A folding armchair has a rigid frame at each side. Your piece ties its front leg to its rear leg and keeps the two square when the sitter leans back.

The legs are beech, 38 wide, with facing surfaces 360 mm apart; the front one is 25 thick and the rear one 55. Your centre line is 531 above the floor, on the legs' centre line. Leaning back puts 72 Nm into the rear joint and 47 Nm into the front one, both in the plane of the side frame.

As the chair folds, a seat rail moves up past the legs' inner faces, so stay within 19 mm of their centre line. Vertically you may use 80 mm each way. The chair lives on terraces in dry weather. Two go in each chair, 10,000 a year.

The moment acts in the vertical plane, so the rail stands on edge: beech, 50 high and 20 thick. That keeps it 9 mm behind the legs' inner faces, out of the seat rail's way.

Each end takes two 10 mm dowels, 30 apart, with 5 mm of wood round them. At the rear, 72,000 / 30 = 2,400 N pulls on a dowel. In the rail's end, with the holes and rounded edges taken out, the bending stress is about 72,000 / 6,560 = 11 MPa.

The holes are 41 deep at both ends. A 60 mm dowel can then go 20 into the thin front leg and 40 into the rail, or 30 into each at the rear. The rail has no front or back to mix up.

It is sawn to 360 from planed stock with 4 mm edge radii, and bored lying flat in a jig. The sawn length sets the distance between the legs. It is oiled, with the ends masked for glue.

The part in FreeCAD (millimetres):

```python
"""Side rail, lying on its side: X runs along it, Y points up in the chair, and the origin is the middle of a broad face, 10 mm off the centre line."""

import FreeCAD as App
import Part
from FreeCAD import Vector

SPAN = 360  # clear between front and rear leg; the seat rails' ends reach past it
EASE = 4  # radius on the long edges of the planed stock
SIDE_RAIL_H = 50
SIDE_RAIL_T = 20
DOWEL_D = 10
DOWEL_L = 60
SIDE_RAIL_PITCH = 30
IN_FRONT_LEG = 20
GLUE_ROOM = 1  # left under the dowels at the front end


def end_depth(in_side_grain):
    return DOWEL_L - in_side_grain + GLUE_ROOM


def plank(length, width, thickness):
    box = Part.makeBox(length, width, thickness, Vector(-length / 2, -width / 2, 0))
    long_edges = [e for e in box.Edges if abs(e.tangentAt(e.FirstParameter).x) > 0.99]
    return box.makeFillet(EASE, long_edges)


member = plank(SPAN, SIDE_RAIL_H, SIDE_RAIL_T)
holes = []
for end in (-1, 1):
    for side in (-1, 1):
        holes.append(
            Part.makeCylinder(
                DOWEL_D / 2,
                end_depth(IN_FRONT_LEG),
                Vector(end * SPAN / 2, side * SIDE_RAIL_PITCH / 2, SIDE_RAIL_T / 2),
                Vector(-end, 0, 0),
            )
        )

result = member.cut(holes)
Part.show(result)
```
